- Stiff root of a soft silicone tail fin, which is moulded over it; a metal holder grips the bare end.
- Datum: the tail axis, distances measured aft; heights from the fin's middle.
- Holder: slot 2.3 mm wide, from 18.5 to 29.5 mm, open above and below. Two M3 screws at 24 mm, 10 mm above and below the middle, clamp on one cheek.
- Fin: starts at 30 mm, there 34 mm high and 8 mm thick; at 46 mm it is 42 mm high and 6 mm thick.
- Worst load: the motor stalls at 2.3 N m against a held fin tip, 23 N at 100 mm.
- Pool water, and millions of beats.
- Output: 150 a year.

Silicone creeps under a screw, so the fin needs a metal root that the holder can clamp. I choose 2 mm stainless sheet: it enters the 2.3 mm slot freely and leaves about 2 mm of silicone on each side at its inner end.

The plate runs from 19 to 44 mm, so 11 mm is bare and 14 mm lies in the fin. It is 30 mm high. Two 3.2 mm holes take the screws.

Four 4 mm holes at 37.5 mm let the silicone flow through and lock, in case the bond fails. They also make the weakest section: 14 mm of metal is left, and 23 N × 62.5 mm over 14 × 2² / 6 mm³ gives 154 MPa, below the steel's yield of about 205 MPa.

The inner corners are rounded to 5 mm, because a sharp one would start a tear. Laser cutting needs no tool, and tumbling rounds the edges.

The model, in CadQuery:

```python
"""Root plate. Fin pieces lie flat: x runs aft from the tail axis, y across the fin."""

import cadquery as cq

ROOT_HOLES_AT = 24
ROOT_PITCH = 20
ROOT_HOLE = 3.2
ROOT_H = 32
ROOT_FROM = 19
ROOT_TO = 44
ROOT_T = 2
ROOT_ROUND = 5
KEY_D, KEY_AT, KEY_PITCH, KEY_COUNT = 4, 37.5, 7, 4  # the silicone flows through these holes of the root plate
ROOT_HOLES = (-ROOT_PITCH / 2, ROOT_PITCH / 2)

plate = (
    cq.Workplane("XY")
    .box(ROOT_TO - ROOT_FROM, ROOT_H - 2, ROOT_T)
    .translate(((ROOT_FROM + ROOT_TO) / 2, 0, 0))
    .edges("|Z and >X")
    .fillet(ROOT_ROUND)
    .edges("|Z and <X")
    .fillet(1)
)

root_holes = (
    cq.Workplane("XY")
    .pushPoints([(ROOT_HOLES_AT, y) for y in ROOT_HOLES])
    .circle(ROOT_HOLE / 2)
    .extrude(ROOT_T, both=True)
)
key_holes = (
    cq.Workplane("XY", origin=(KEY_AT, 0, 0))
    .rarray(1, KEY_PITCH, 1, KEY_COUNT)
    .circle(KEY_D / 2)
    .extrude(ROOT_T, both=True)
)

result = plate.cut(root_holes).cut(key_holes)
```
